A turntable's square steel frame lies on the floor of a pit, and at each of its four corners something has to tie it down with one M16 anchor. In each corner two 80 mm square tubes meet at a right angle on the floor; measured from their inner faces, the space is free up to 262 mm both ways, where braces begin. A steel deck is welded on over the corners, with its underside 392 mm above the floor. The table's drive can twist the frame with 7 kN m, the corners lie about 1.85 m from the table's axis, and weight alone keeps the frame from tipping. The pit is damp at times, and 160 pieces are needed a year.

Shared by four corners, the twist is 7000 / (4 x 1.85) = 0.95 kN on each anchor. That is light work for an M16, so one anchor a corner is enough and the piece can be a plain plate.

I make it 120 square and 15 thick, laser cut from S235, which welds to the tubes. Pushed into the corner, two of its edges lie against the tubes, and these are its weld seams. No jig is needed to place it. The 18 mm hole is in the middle, 60 from both tubes, which leaves room for a socket between them. Upward there is too little room: the deck leaves 392 - 15 = 377 above the plate, and a hammer drill with its bit is about 500 long, so under a closed deck the floor can't be drilled through the plate. I therefore ask the deck's designer for a 40 mm hole straight above each anchor, its middle 60 in from both tubes like that of the plate's hole. It lets through a long bit, the anchor and a socket on an extension, and is then shut with a plug. The one grip slot of the deck that would run into this hole is to be left out, so that the plug has a whole rim to sit in. The model below shows only the plate, since these holes are the deck's. The plate is square with a central hole, so it can't be fitted the wrong way round. Its corners are rounded by 6. It is painted together with the frame after welding.

The part in FreeCAD (millimetres):

```python
"""Platform foot."""

import FreeCAD as App
import Part
from FreeCAD import Vector

ANCHOR = 18
PLATFORM_FOOT = (120, 15)

side, thick = PLATFORM_FOOT

foot = Part.makeBox(side, side, thick, Vector(-side / 2, -side / 2, 0))
corners = [
    e for e in foot.Edges
    if e.BoundBox.ZLength > thick / 2
]
foot = foot.makeFillet(6, corners)
foot = foot.cut(Part.makeCylinder(ANCHOR / 2, thick))

result = foot
Part.show(result)
```
